Two 100 mm rollers hold up the top run of a slope mower's rubber track, and one upright between them carries their common 25 mm axle. It stands on the flat top of a 4 mm steel beam; from there the axle is 83.6 mm up and the track's guide horns pass overhead at 109 mm, while the rollers' inner faces lie 33 mm to each side of the upright's middle. The track weighs about 80 N here, but allow 400 N for a shock on one roller, 49 mm off the middle; the place is open to rain and mud, and the maker needs 600 a year.

Height is the tight dimension. The post ends at 104 mm, 5 mm under the horns, which leaves 7.9 mm of steel above the axle's hole.

It is sawn from 40 x 40 x 3 mm S235 tube, with 13 mm free to each roller. Strength doesn't set the section: 400 N x 49 mm is 20 N m, which makes under 10 MPa even beside the axle's hole. The square tube gives the axle two walls 40 mm apart to be welded into, and a broad foot on the thin beam.

The top stays open, so once the foot is welded all round the tube would fill with rain. A 6 mm hole in the rear wall, 8 mm above the foot and clear of the weld, drains it to the last 5 mm.

The model, in FreeCAD:

```python
"""Carrier post."""

import FreeCAD as App
import Part
from FreeCAD import Vector
from math import acos, atan2, cos, degrees, dist, pi, radians, sin

PITCH = 72
CORD = 6
WHEEL_R = 75
IDLER, SPROCKET = (-620, 265), (640, 230)
TEETH = 9
PITCH_R = TEETH * PITCH / (2 * pi)
TOP_RUN = degrees(atan2(IDLER[1] - SPROCKET[1], IDLER[0] - SPROCKET[0]) - acos((PITCH_R - CORD - WHEEL_R) / dist(IDLER, SPROCKET)))
CARRIER_Y = 10
CARRIER_R = 50
CARRIER_Z = IDLER[1] + (WHEEL_R - CARRIER_R - (CARRIER_Y - IDLER[0]) * cos(radians(TOP_RUN))) / sin(radians(TOP_RUN))
CARRIER_AXLE_D = 25
CARRIER_POST = 40
CARRIER_POST_H = 104
CARRIER_DRAIN, CARRIER_DRAIN_Z = 6, 8  # in the post's rear wall, just above its weld
BEAM_TOP = 200
TUBE_WALL = 3
TUBE_R = 6


def rounded_bar(w, h, r, length):
    bar = Part.makeBox(w, h, length, Vector(-w / 2, -h / 2, 0))
    corners = [e for e in bar.Edges if e.BoundBox.ZLength > length / 2]
    return bar.makeFillet(r, corners)


def box_section(w, h, wall, r, length):
    outer = rounded_bar(w, h, r, length)
    inner = rounded_bar(w - 2 * wall, h - 2 * wall, r - wall, length)
    return outer.cut(inner)


post = box_section(CARRIER_POST, CARRIER_POST, TUBE_WALL, TUBE_R, CARRIER_POST_H)
axle = Part.makeCylinder(CARRIER_AXLE_D / 2, 2 * CARRIER_POST, Vector(-CARRIER_POST, 0, CARRIER_Z - BEAM_TOP), Vector(1, 0, 0))
post = post.cut(axle)
drain = Part.makeCylinder(CARRIER_DRAIN / 2, CARRIER_POST, Vector(0, 0, CARRIER_DRAIN_Z), Vector(0, 1, 0))
post = post.cut(drain)

result = post
Part.show(result)
```
